Link between the spread axis and the bend axis of a finger linkage that measures hand pose.

1. Datum: the end of the upright spread shaft; y along the finger. The shaft has an 18-tooth, 6 mm spline over its last 7.5 mm, above a 7 mm collar.
2. The bend axis runs across the finger at y = 25.5, 7.5 mm below datum.
3. On that axis the link carries a potentiometer, 9.8 × 11.8 × 5.85 mm, with folded lugs to 7 mm depth and a 10 mm shaft. The shaft drives a bar hub 10.4 mm across and 4.2 mm thick, seated 2.5 mm from the sensor's face. The bar swings from 90° down to 115° up.
4. Identical links stand 19 mm apart and must pass when parallel.
5. The end on the spread shaft turns in a window 12 mm wide, from 0.5 mm above datum to 8 mm below. From y = 6.2 to 10.5 a fixed deck lies 6.6 mm below datum.
6. Three leads run back from the sensor.
7. Load: 5 N sideways, up to 97 mm below the bend axis.
8. Indoor use; 100 a year.

The 19 mm lane decides the layout. A fork 16 mm wide holds the sensor in its thick cheek, with the sensor's back left bare. The lugs stand out to 17.9 mm overall, so neighbours pass with 1.1 mm.

It is printed in PLA. Hub, neck and fork share one flat top, which is the printing face, so the neck runs along the layers. The hub is 11 mm across and 7.5 mm deep, flush with the shaft's end, and is broached afterwards.

The neck is 6 mm high, 0.6 mm clear of the deck, and 5 mm wide. A 5 N push on a hanging chain twists it with about 0.5 N·m, roughly 17 MPa in shear. Its shoulders blend into the fork.

The slot is 6.1 mm wide for the 4.2 mm bar. Beyond it, a 6.5 mm blind hole takes the end of the shaft. The sensor seats on two ledges, and a notch in the pocket's rear wall lets the leads out.

CAD program (CadQuery, mm):

```python
"""Yoke."""

import math
import cadquery as cq

LEAD_IN = 0.3  # at the mouths of the hub's bore, the fork's slot and the sensor's pocket
POT_W = 9.8
POT_HEEL = 5.0
POT_TOE = 6.5
SHAFT_D, SHAFT_ROOT_D, SHAFT_L, SHAFT_TEETH = 6.0, 5.4, 10.0, 18
COLLAR_Z = 2.5
TERMINAL_T = 0.3
POCKET_PLAY = 0.15  # a side
POT_L = POT_HEEL + POT_TOE + TERMINAL_T
POCKET_W, POCKET_L = POT_W + 2 * POCKET_PLAY, POT_L + 2 * POCKET_PLAY
SPLINE_PLAY = 0.04  # a side: each hub is broached to the 18-tooth 6 mm knob spline and slides on without force
HUB_D, HUB_H = 11.0, SHAFT_L - COLLAR_Z
NECK_W, NECK_H, NECK_R, NECK_END, NECK_BLEND = 5.0, 6.0, 1.8, 10.2, 1.8
FORK_W, FORK_H, FORK_REAR, FORK_FRONT = 16.0, 15.0, 16.5, 33.5
SLOT_REAR, SLOT_LEFT, SLOT_RIGHT, SLOT_R = 18.6, -1.9, 4.2, 1.2
BEND_Y, BEND_Z, BEND_FACE = 25.5, -FORK_H / 2, -2.9
WINDOW_L, TIP_HOLE_D, YOKE_EDGE = 8.6, 6.5, 0.9
LEAD_NOTCH_W, LEAD_NOTCH_DEPTH = 8.0, 1.5


def pocket_outline(z, wider=0.0):
    """A sensor's outline with play, square to its shaft."""
    outline = cq.Sketch().rect(POCKET_W + 2 * wider, POCKET_L + 2 * wider)
    return outline.moved(cq.Location((0, POT_L / 2 - POT_HEEL, z)))


def spline_corners(play=0.0):
    """The knob spline: teeth with 45 degree flanks and narrow lands."""
    tooth = ((SHAFT_D, -0.1), (SHAFT_D, 0.1), (SHAFT_ROOT_D, 0.4), (SHAFT_ROOT_D, 0.6))
    corners = [(d / 2 + play, (k + share) * math.tau / SHAFT_TEETH) for k in range(SHAFT_TEETH) for d, share in tooth]
    return [(r * math.cos(angle), r * math.sin(angle)) for r, angle in corners]


def splined_bore(shaft):
    """The bore of a hub that seats on the collar of the shaft placed so, with its lead-in."""
    seat = cq.Workplane(shaft).workplane(offset=COLLAR_Z)
    lead_in = cq.Solid.makeCone(SHAFT_D / 2 + LEAD_IN / 2, SHAFT_ROOT_D / 2 - LEAD_IN / 2, 2 * LEAD_IN)
    bore = seat.polyline(spline_corners(SPLINE_PLAY)).close().extrude(HUB_H)
    return bore.union(cq.Workplane(obj=lead_in.moved(seat.plane.location)))


def shoulder_section(y, share):
    """The neck's rounded outline at y, widened by this share towards the fork's."""
    face = cq.Face.makePlane(length=NECK_H, width=NECK_W + share * (FORK_W - NECK_W))
    face = face.fillet2D(NECK_R + share * (YOKE_EDGE - NECK_R), face.Vertices())
    return face.outerWire().moved(cq.Plane.named("XZ", (0, y, -NECK_H / 2)).location)


BEND_POT = cq.Plane(origin=(BEND_FACE, BEND_Y, BEND_Z), xDir=(0, 0, -1), normal=(1, 0, 0))
YOKE_SHAFT = cq.Plane(origin=(0, 0, -SHAFT_L), xDir=(1, 0, 0), normal=(0, 0, 1))

# Fork, shoulders that blend into the round neck, and hub
fork = (
    cq.Workplane("XY", origin=(-FORK_W / 2, FORK_REAR, -FORK_H))
    .box(FORK_W, FORK_FRONT - FORK_REAR, FORK_H, centered=False)
    .faces(">Y").edges("|X").chamfer(1.2)
    .faces("<X or >X").edges("not <Y").fillet(YOKE_EDGE)
)

sections = []
for k in range(9):
    y = NECK_END - NECK_BLEND + k * (FORK_REAR - NECK_END + NECK_BLEND) / 8
    share = (y - NECK_END + max(NECK_END + NECK_BLEND - y, 0) ** 2 / (4 * NECK_BLEND)) / (FORK_REAR - NECK_END)
    sections.append(shoulder_section(y, share))
shoulders = cq.Workplane(obj=cq.Solid.makeLoft(sections))

neck = (
    cq.Workplane("XZ", origin=(0, 0, -NECK_H / 2))
    .rect(NECK_W, NECK_H)
    .extrude(NECK_BLEND - NECK_END)
    .edges("|Y").fillet(NECK_R)
)
hub = cq.Workplane("XY").circle(HUB_D / 2).extrude(-HUB_H).edges("%CIRCLE").fillet(1.1)

yoke = fork.union(shoulders).union(neck).union(hub).cut(splined_bore(YOKE_SHAFT))

# The fork; the bend sensor seats on two ledges in the thick cheek
slot = (
    cq.Workplane("XY", origin=(SLOT_LEFT, SLOT_REAR, -FORK_H))
    .box(SLOT_RIGHT - SLOT_LEFT, FORK_FRONT, FORK_H, centered=False)
    .edges("|Z").fillet(SLOT_R)
)
slot_mouth = cq.selectors.BoxSelector(
    (SLOT_LEFT - 0.1, FORK_FRONT - 0.1, -FORK_H), (SLOT_RIGHT + 0.1, FORK_FRONT + 0.1, 0)
)
yoke = yoke.cut(slot).edges("|Z").edges(slot_mouth).chamfer(LEAD_IN)

mouth = -FORK_W / 2 - BEND_FACE
pocket = (
    cq.Workplane(BEND_POT)
    .placeSketch(pocket_outline(0), pocket_outline(mouth + LEAD_IN), pocket_outline(mouth, LEAD_IN))
    .loft(ruled=True)
)
window = cq.Workplane(BEND_POT).box(POCKET_W, WINDOW_L, 2, centered=(True, True, False))
tip_hole = cq.Workplane(BEND_POT).circle(TIP_HOLE_D / 2).extrude(SHAFT_L + 0.15)  # takes the shaft's end
# The leads leave through a notch in the pocket's rear wall
lead_notch = (
    cq.Workplane(BEND_POT)
    .workplane(offset=mouth)
    .center(0, -(BEND_Y - NECK_END) / 2)
    .box(LEAD_NOTCH_W, BEND_Y - NECK_END, 2 * LEAD_NOTCH_DEPTH)
)

result = yoke.cut(pocket).cut(window).cut(tip_hole).cut(lead_notch)
```
